- Half of a fibre adapter for two SC plugs. Two halves meet at the optical plane (z = 0) and are joined for good.
- Plugs: shells up to 7.4 x 9.0 mm, axes at y = ±6.35, entering at z = 13.8. Each has a key 2 mm wide on one 9 mm side, the same side for both.
- Sleeve holder in each port: base 6.6 x 8.9 x 0.8 mm on z = 0. Its two arms span 8.5 mm along y, are 5.1 mm wide at the tips, and each opens 0.65 mm. It pulls toward the mouth with 100 N.
- Plate: finished opening 9.76 x 26.16 mm, entered from behind. The half must bear on the sheet's back. Two 2 mm thread-forming screws at y = ±15.35.
- Spring clip, 0.2 mm strip: frames 6.2 x 9 mm on both short ends, 25.2 mm apart inside, centred at z = 6.1; a 4 mm band joins them round the side without keys.
- 48,000 a year; -20 to +60 °C.

One mould has to serve both halves, so the joint face is its own mate when turned over. One port has a weld ridge and the other a groove; one ear has two pegs and the other two holes. The groove's section, 0.10 mm², takes the ridge's 0.087 mm² of melt.

The material is PBT with 30% glass, V-0, for stiffness and a steady size. The ports are cored from the mouth with half a degree of draft. Draft alone would leave the plug loose at the mouth, so four ribs and four lands hold the guide to 7.5 x 9.1 mm there.

The holder's base sits in a pocket under ledges 0.6 mm thick. They bear the 100 N pull. Channels 5.6 mm wide give the arms room to open.

The ears are 34.7 mm long and 1.5 mm thick, with 1.7 mm pilot holes. Two slides form the clip's recesses, 0.35 mm deep.

The part in FreeCAD (millimetres):

```python
"""Housing half. Turned over, it is its own mate: the ridge and the pegs meet the other's groove and holes."""

import math

import FreeCAD as App
import Part
from FreeCAD import Vector

DRAFT = 0.5
PLAY = 0.1
FIT = 0.2
SCREW_PITCH = 30.7
BODY_W, BODY_L, HALF_DEPTH = 9.3, 25.9, 13.8
FIBRE_PITCH = 12.7
FLOOR_W, FLOOR_L, FLOOR_Z = 7.42, 9.02, 1.4  # for a plug of 7.4 x 9 at most
MOUTH_W, MOUTH_L, MOUTH_LEAD, GUIDE_W, GUIDE_PITCH = 7.5, 9.1, 0.2, 1, 5.6
KEY_W, KEY_DEPTH, KEY_R = 2.2, 8, 1
EAR_L, EAR_T, EAR_CHAMFER, PILOT_HOLE = 34.7, 1.5, 1, 1.7
CHANNEL_W, CHANNEL_L = 5.6, 10.9  # room for the arms to open
POCKET_LEAD = 3  # degrees
PEG_D, PEG_H, PEG_PITCH, PEG_Y, LEAD = 1.2, 1, 5.8, 14.6, 0.2
SEAM_W, SEAM_L, SEAM_R = 8, 10.6, 0.6  # the weld's line round each port
RIDGE_W, RIDGE_H, RIDGE_ANGLE, GROOVE_W, GROOVE_H = 0.45, 0.35, 30, 0.5, 0.2  # the groove takes all the melt
RECESS_DEPTH = 0.35  # for the clip
BASE_W = 6.6
BASE_L = 8.9
BASE_T = 0.8
CLIP_R = 1.2
BAND_W = 4
FRAME_W = 6.2
FRAME_L = 9
CLIP_Z = EAR_T + PLAY + FRAME_L / 2
CLIP_SPAN = BODY_L - 2 * RECESS_DEPTH
FIBRE_Y = [-FIBRE_PITCH / 2, FIBRE_PITCH / 2]


def block(width, length, height, x=0, y=0, z=0):
    """A box that stands on z, centred on x and y."""
    return Part.makeBox(width, length, height, Vector(x - width / 2, y - length / 2, z))


def outline(width, length, z, chamfer=0):
    """A closed rectangle at z, with its corners cut off if there is a chamfer."""
    x, y, c = width / 2, length / 2, chamfer
    if c:
        points = [(x, y - c), (x - c, y), (c - x, y), (-x, y - c), (-x, c - y), (c - x, -y), (x - c, -y), (x, c - y)]
    else:
        points = [(x, y), (-x, y), (-x, -y), (x, -y)]
    return Part.makePolygon([Vector(px, py, z) for px, py in points + points[:1]])


def flared(width, length, z, height, angle):
    """A block that starts at z and widens on all four sides, with sharp corners."""
    growth = 2 * abs(height) * math.tan(math.radians(angle))
    start = outline(width, length, z)
    end = outline(width + growth, length + growth, z + height)
    return Part.makeLoft([start, end], True, True)


def port_room():
    """The hollow of one SC port, from its floor to the mouth. Four ribs and four lands keep the drafted walls to the plug's size."""
    depth = HALF_DEPTH - FLOOR_Z
    room = flared(FLOOR_W, FLOOR_L, FLOOR_Z, depth, DRAFT)
    room = room.common(block(BODY_W, MOUTH_L, HALF_DEPTH))
    for x in -1, 1:
        for y in -1, 1:
            guide = block(GUIDE_W, GUIDE_W, HALF_DEPTH, x * (MOUTH_W + GUIDE_W) / 2, y * GUIDE_PITCH / 2)
            room = room.cut(guide)
    room = room.fuse(flared(CHANNEL_W, CHANNEL_L, FLOOR_Z, depth, DRAFT))  # channels for the arms
    return room.fuse(flared(MOUTH_W, MOUTH_L, HALF_DEPTH - MOUTH_LEAD, MOUTH_LEAD, 45))  # lead-in


def seam(width, z=0):
    """The outer edge of a band round one port; a negative width gives the inner edge."""
    x, y = SEAM_W / 2 - SEAM_R, SEAM_L / 2 - SEAM_R
    radius = SEAM_R + width / 2
    arcs = [
        Part.makeCircle(radius, Vector(cx, cy, z), Vector(0, 0, 1), 90 * i, 90 * (i + 1))
        for i, (cx, cy) in enumerate([(x, y), (-x, y), (-x, -y), (x, -y)])
    ]
    edges = []
    for arc, following in zip(arcs, arcs[1:] + arcs[:1]):
        edges += [arc, Part.makeLine(arc.Vertexes[-1].Point, following.Vertexes[0].Point)]
    return Part.Wire(edges)


def seam_groove(y):
    outer = Part.Face(seam(GROOVE_W)).extrude(Vector(0, 0, GROOVE_H))
    inner = Part.Face(seam(-GROOVE_W)).extrude(Vector(0, 0, GROOVE_H))
    return outer.cut(inner).translated(Vector(0, y, 0))


def seam_ridge(y):
    tip_w = RIDGE_W - 2 * RIDGE_H * math.tan(math.radians(RIDGE_ANGLE))
    outer = Part.makeLoft([seam(RIDGE_W), seam(tip_w, -RIDGE_H)], True, True)
    inner = Part.makeLoft([seam(-RIDGE_W), seam(-tip_w, -RIDGE_H)], True, True)
    return outer.cut(inner).translated(Vector(0, y, 0))


room, groove, ridge = port_room(), seam_groove(FIBRE_Y[0]), seam_ridge(FIBRE_Y[1])

inset = EAR_T * math.tan(math.radians(DRAFT))
ears_top = outline(BODY_W, EAR_L, EAR_T, EAR_CHAMFER)
ears_bottom = outline(
    BODY_W - 2 * inset, EAR_L - 2 * inset, 0, EAR_CHAMFER - (2 - math.sqrt(2)) * inset
)
half = Part.makeLoft([ears_top, ears_bottom], True, True)
for side in 1, -1:
    half = half.cut(Part.makeCylinder(PILOT_HOLE / 2, EAR_T + 2, Vector(0, side * SCREW_PITCH / 2, -1)))
body = flared(BODY_W, BODY_L, EAR_T, HALF_DEPTH - EAR_T, -DRAFT)
half = half.fuse(body)

window = block(CHANNEL_W, BASE_L + PLAY, FLOOR_Z)  # window for the holder
pocket = flared(BASE_W + PLAY, BASE_L + PLAY, BASE_T, -BASE_T, POCKET_LEAD)  # pocket for its base
key_end = KEY_W / 2 - KEY_DEPTH * math.tan(math.radians(DRAFT))
key_bottom = HALF_DEPTH - KEY_DEPTH
key = Part.Face(  # key slots
    Part.makePolygon(
        [
            Vector(0, -KEY_W / 2, HALF_DEPTH),
            Vector(0, -key_end, key_bottom),
            Vector(0, key_end, key_bottom),
            Vector(0, KEY_W / 2, HALF_DEPTH),
            Vector(0, -KEY_W / 2, HALF_DEPTH),
        ]
    )
).extrude(Vector(BODY_W, 0, 0))
key = key.makeFillet(
    KEY_R,
    [e for e in key.Edges if e.BoundBox.XLength > 1 and e.BoundBox.ZMax < key_bottom + 1],
)
for y in FIBRE_Y:
    for tool in room, window, pocket, key:
        half = half.cut(tool.translated(Vector(0, y, 0)))

for side in 1, -1:  # a recess for each frame of the clip, and a neck round the corner for its band
    recess_l = FRAME_L + 2 * PLAY
    recess_y = side * (CLIP_SPAN + RECESS_DEPTH) / 2
    half = half.cut(block(FRAME_W + 2 * FIT, RECESS_DEPTH, recess_l, 0, recess_y, CLIP_Z - recess_l / 2))
neck_w = BAND_W + 2 * FIT
core = block(BODY_W, CLIP_SPAN, neck_w, z=CLIP_Z - neck_w / 2)
core = core.makeFillet(CLIP_R, [e for e in core.Edges if e.BoundBox.ZLength > 1])
neck = block(BODY_W, BODY_L, neck_w, x=-BODY_W / 2, z=CLIP_Z - neck_w / 2).cut(core)
half = half.cut(neck)

for x in -PEG_PITCH / 2, PEG_PITCH / 2:
    peg = Part.makeCylinder(PEG_D / 2, PEG_H, Vector(x, PEG_Y, -PEG_H))
    peg = peg.makeChamfer(LEAD, [e for e in peg.Edges if e.BoundBox.ZMax < -PEG_H / 2])
    peg_hole = Part.makeCylinder((PEG_D + PLAY) / 2, EAR_T, Vector(x, -PEG_Y, 0))
    half = half.fuse(peg).cut(peg_hole)
half = half.cut(groove).fuse(ridge)

result = half.removeSplitter()
Part.show(result)
```
